Please design the cover that closes the drive room of a walking screed robot from below. It keeps wet mortar off chains and motors.

Datum: middle of the frame's underside, X forward, Y left.
- The frame is 500 mm long (X ±250) and 516 mm wide (Y ±258).
- Its plate edges have M4 threads at (±120, ±254), (-244, ±50) and (206, ±50).
- A cross wall ends the drive room at X = 210. Ahead of it, between Y = ±197, two legs swing down out of the frame and need the space open.
- Feet rise to 12 mm below the frame's underside. Grains of 8 mm must still pass between them and your part.

It carries only its own weight and splashes of cement. It comes off for repairs. We need 200 a year.

The feet decide the thickness. They come within 12 mm of the frame and an 8 mm grain has to pass, so the cover may take less than 4 mm. I use 1.5 mm sheet, which leaves 10.3 mm once it is coated.

It is flat 5052, laser-cut, deburred and powder-coated all over, about 0.08 mm a side. Anodising would not last here: wet cement is strongly alkaline, dissolves it and then etches the sheet. The powder is epoxy, which stands alkali better than polyester does; sunlight would chalk it, but hardly reaches the underside. Folded edges would only take room from the feet, and the frame's plate edges already support the sheet all round.

The outline follows the frame, 500 × 516 mm. At the front I cut an opening 394 mm wide, from X = 212 to the front edge. The sheet therefore still laps the whole cross wall and reaches 2 mm past it, while the legs swing free.

Eight plain 4.5 mm holes match the threads. Button heads are 2.2 mm high, so even over the highest part of a foot they leave 8.1 mm under the coated sheet. Countersinks for M4 would be deeper than the sheet is thick.

CAD program (CadQuery, mm):

```python
"""Belly pan."""

import cadquery as cq

BOTH = (-1, 1)
CLEAR = {3: 3.4, 4: 4.5, 5: 5.5, 6: 6.6, 8: 9}
HALF_LENGTH = 250
HALF_WIDTH = 260
PLATE = 8
SKIN = 2
THIN = 1.5  # bare sheet; the epoxy powder coat adds about 0.08 a side
SIDE_Y = HALF_WIDTH - SKIN - PLATE  # inner face of the side plates
INNER_Y = 197  # inner face of the inner walls
REAR_X, CROSS_X = SKIN - HALF_LENGTH, 202  # rear faces of rear plate and cross wall
PAN_SIDE_X, PAN_CROSS_Y = (-120, 120), 50


def span(x, y, radius):
    """A sheet with rounded corners between two values of x and two of y."""
    return (
        cq.Workplane("XY")
        .center(sum(x) / 2, sum(y) / 2)
        .rect(x[1] - x[0], y[1] - y[0])
        .extrude(THIN)
        .edges("|Z")
        .fillet(radius)
    )


SIDE_MID = SIDE_Y + PLATE / 2
REAR_MID = REAR_X + PLATE / 2
CROSS_MID = CROSS_X + PLATE / 2
PAN_SCREWS = [(x, s * SIDE_MID) for x in PAN_SIDE_X for s in BOTH] + [(x, s * PAN_CROSS_Y) for x in (REAR_MID, CROSS_MID) for s in BOTH]


def make_belly_pan():
    """Closes the drive room from below. Z = 0 is its lower face; its upper face, at Z = 1.5, lies against the frame's underside."""
    half_width = SIDE_Y + PLATE
    return (
        span((-HALF_LENGTH, HALF_LENGTH), (-half_width, half_width), 2)
        .cut(span((CROSS_X + PLATE + 2, HALF_LENGTH + 10), (-INNER_Y, INNER_Y), 2))
        .faces(">Z")
        .workplane(origin=(0, 0, THIN))
        .pushPoints(PAN_SCREWS)
        .hole(CLEAR[4])
    )


result = make_belly_pan()
```
